A hydraulic power unit of 24 kg stands on the floor through one part under its valve manifold, which must hold the manifold's flat underside, 38 mm long and up to 113 mm wide, 14 mm above the floor. Measured from the middle of that underside, two M10 threads open downward 41 mm to each side, and from 54 mm forward a round tank, 178 mm wide, hangs 6 mm above the floor, and lower beyond 135 mm; the installer sets M10 floor bolts from above, in a space 280 mm wide. With the tank off for cleaning, the 13.3 kg motor pulls backward with its centre about 130 mm behind the threads, or 13.3 x 9.81 x 0.130 = 17 N m, and 2,000 units a year go to dusty workshops at 5 to 30 °C.

The manifold's screws enter from below, yet the unit must sit flat. One sheet of 4 mm mild steel, laser-cut, bent four times and painted, does both: its middle rises as a saddle with 10 mm beneath it. An M10 head and washer need 6.4 + 2 = 8.4 mm, so they stay clear of the floor.

The sheet also runs under the tank, where 4 mm leaves a 2 mm gap and 6 mm would touch. It is strong enough: if the section through both screw holes, 144 − 22 = 122 mm wide, took the whole 17 N m, the stress would be 17,000 x 6 / (122 x 4²) = 52 MPa, against a yield of 235.

The four floor holes are 11 mm wide and lie 99 mm either side of the axis. A 20 mm washer there reaches in to 99 − 10 = 89 mm, level with the tank's side, so the bolts go in from above. Notches narrow the saddle to 144 mm, still wider than the manifold, and keep the bends short.

The model, in CadQuery:

```python
"""Foot, drawn on the floor: x runs toward the tank, and the middle of the manifold's underside lies at x = -19, z = 14."""

import math

import cadquery as cq

CLEAR_M10 = 11
AXIS_H = 95  # main axis above the floor
BLOCK_T = 38
BLOCK_FOOT = -81
MID_Z = -BLOCK_T / 2  # middle of the manifold's underside and its two screws, along x here
FOOT_SCREW_Y = 41
FOOT_T, FOOT_SADDLE, FOOT_BEND_R, FOOT_CORNER_R = 4, 34, 4, 4
FOOT_RISE = AXIS_H + BLOCK_FOOT - FOOT_T
FOOT_X, FOOT_Y, NOTCH_Y, NOTCH_BACK, NOTCH_FRONT, FOOT_HOLES = 89, 112, 72, -49, 12, (77, 99)


def corners(x, y):
    return [(i * x, j * y) for i in (-1, 1) for j in (-1, 1)]


def foot_section():
    """Outline of the sheet, as (x, z): a saddle with 45 degree flanks lifts the manifold over its screw heads."""
    half = FOOT_SADDLE / 2
    miter = FOOT_T / 2 * math.tan(math.radians(22.5))

    def side(low, m):
        high = low + FOOT_RISE
        return [(-FOOT_X, low), (MID_Z - half - FOOT_RISE + m, low), (MID_Z - half + m, high), (MID_Z + half - m, high), (MID_Z + half + FOOT_RISE - m, low), (FOOT_X, low)]

    return side(0, miter) + side(FOOT_T, -miter)[::-1]


def foot_plan():
    near = [(-FOOT_X, -FOOT_Y), (NOTCH_BACK, -FOOT_Y), (NOTCH_BACK, -NOTCH_Y), (NOTCH_FRONT, -NOTCH_Y), (NOTCH_FRONT + FOOT_Y - NOTCH_Y, -FOOT_Y), (FOOT_X, -FOOT_Y)]
    return near + [(x, -y) for x, y in reversed(near)]


def foot_holes():
    return [*corners(*FOOT_HOLES), (MID_Z, FOOT_SCREW_Y), (MID_Z, -FOOT_SCREW_Y)]


# bent sheet: inside of the bends, then outside
sheet = cq.Workplane("XZ").polyline(foot_section()).close().extrude(FOOT_Y, both=True)
sheet = (
    sheet.edges("|Y")
    .filter(lambda e: abs(e.Center().x) < FOOT_X - 1 and FOOT_T - 1 < e.Center().z < FOOT_RISE + 1)
    .fillet(FOOT_BEND_R)
)
sheet = (
    sheet.edges("|Y")
    .filter(lambda e: abs(e.Center().x) < FOOT_X - 1 and not 1 < e.Center().z < FOOT_RISE + FOOT_T - 1)
    .fillet(FOOT_BEND_R + FOOT_T)
)

plan = (
    cq.Workplane("XY")
    .polyline(foot_plan())
    .close()
    .extrude(FOOT_RISE + FOOT_T)
    .edges("|Z")
    .filter(lambda e: abs(e.Center().y) > NOTCH_Y + 1)
    .fillet(FOOT_CORNER_R)
)
holes = cq.Workplane("XY").pushPoints(foot_holes()).circle(CLEAR_M10 / 2).extrude(FOOT_RISE + 2 * FOOT_T)

result = sheet.intersect(plan).cut(holes)
```
